Each motor pod of an 80 g toy drone stands on a foot that also glows orange. This note covers that foot.

Take the motor axis as datum, z from the shell seam, x outward. The floor is at z = -26.5. The ABS pod ends in a flat ring at z = -11.6 on the axis, rising 6 degrees outward, with a hole of 5.25 mm radius and an outer radius of 6.5 mm. Three ribs, 1.2 mm wide, cross into the hole at 0 and ±125 degrees, level with the ring. Wires pass on the arm side, between the ribs at ±125; leave that sector open above the ring.

Inside hangs a 3 mm lamp, its tip at z = -18.8, in a soft holder that tapers from 3.8 mm radius at z = -10 to 2.7 mm at z = -15.6.

A hard landing puts 50 N on the foot. None of it may reach the lamp or motor. We build 400,000 a year.

Light has to pass through the part that takes the blow, which points to tinted polycarbonate: clear enough to glow, and tough. It is injection moulded.

The foot is a hollow claw. It tapers from 5.7 mm radius at the pod to 1 mm at the floor, and leans 2.3 mm outward. The hollow follows the outside, so the wall stays between about 1.2 and 1.5 mm and the lamp and its holder hang free.

A slanted shoulder meets the pod's ring. The part of it outside the hole has about 16 mm², so 50 N presses with some 3 MPa on average, and the landing goes into the pod and not through the lamp.

Two tongues of 5.2 mm radius enter the hole between the ribs. They centre the foot, stop it turning so that the claw points outward, and give glue a wall to hold. There is no tongue on the arm side, where the wires run.

The part in FreeCAD (millimetres):

```python
"""Foot."""

import math
import FreeCAD as App
import Part
from FreeCAD import Vector

SEAM = 26.5  # over the floor
GAP = 0.1  # between mouldings that fit together
SOLE = -11
SOLE_TILT = 6
SOLE_RING_H = 0.6
SEATS = (-125, 0, 125)
SEAT_W = 1.2
GLUE_GAP = 0.05
FOOT = [(-7.5, 0, 5.85), (-9.5, 0, 5.8), (-11.5, 0.02, 5.72), (-13.5, 0.25, 5.44), (-16, 0.8, 4.8), (-19.5, 1.45, 4.0), (-23, 1.95, 2.95), (-25.2, 2.2, 2.0), (-SEAM, 2.3, 1.0)]  # height, lean outward, radius
FOOT_HOLLOW = [(-9.5, 0, 4.23), (-11.5, 0, 4.2), (-13.5, 0.1, 4.05), (-16, 0.7, 3.48), (-19.5, 1.38, 2.7), (-23, 1.95, 1.72), (-25.1, 2.2, 0.75)]
FOOT_HOLE_R, SPIGOT_TOP = 5.25, -10.2
SPIGOT_H = 2.4
Z = Vector(0, 0, 1)


def polar(r, degrees):
    return r * math.cos(math.radians(degrees)), r * math.sin(math.radians(degrees))


def sole_plane(lift=0.0):
    """The slanted underside of a pod."""
    return App.Placement(Vector(0, 0, SOLE + lift), App.Rotation(Vector(0, 1, 0), -SOLE_TILT))


def claw(rows):
    """The body of a foot, or its hollow."""
    wires = [Part.Wire(Part.makeCircle(r, Vector(lean, 0, z))) for z, lean, r in rows]
    return Part.makeLoft(wires, True, False, False, 8)


foot = claw(FOOT)
above = Part.makeBox(40, 40, 20, Vector(-20, -20, 0))
above.Placement = sole_plane(-SOLE_RING_H).multiply(above.Placement)
foot = foot.cut(above)  # this shoulder takes a landing into the sole of the pod

# two tongues enter the sole between its ribs
bottom = SPIGOT_TOP - SPIGOT_H
tongues = Part.makeCylinder(FOOT_HOLE_R - GLUE_GAP, SPIGOT_H, Vector(0, 0, bottom))
corners = [Vector(x, y, bottom) for x, y in ((0, 0), polar(12, SEATS[2]), polar(12, SEATS[0]))]
wedge = Part.Face(Part.makePolygon(corners + corners[:1])).extrude(Vector(0, 0, SPIGOT_H))
tongues = tongues.cut(wedge)
slot_w = SEAT_W + 2 * GAP
for a in SEATS:
    slot = Part.makeBox(FOOT_HOLE_R + 1, slot_w, SPIGOT_H, Vector(0, -slot_w / 2, bottom))
    tongues = tongues.cut(slot.rotated(Vector(0, 0, 0), Z, a))

foot = foot.fuse(tongues).removeSplitter()
rims = [e for e in foot.Edges if isinstance(e.Curve, Part.Circle) and abs(e.CenterOfMass.z - SPIGOT_TOP) < 0.001]
foot = foot.makeChamfer(0.3, rims)
foot = foot.cut(claw(FOOT_HOLLOW))

result = foot
Part.show(result)
```
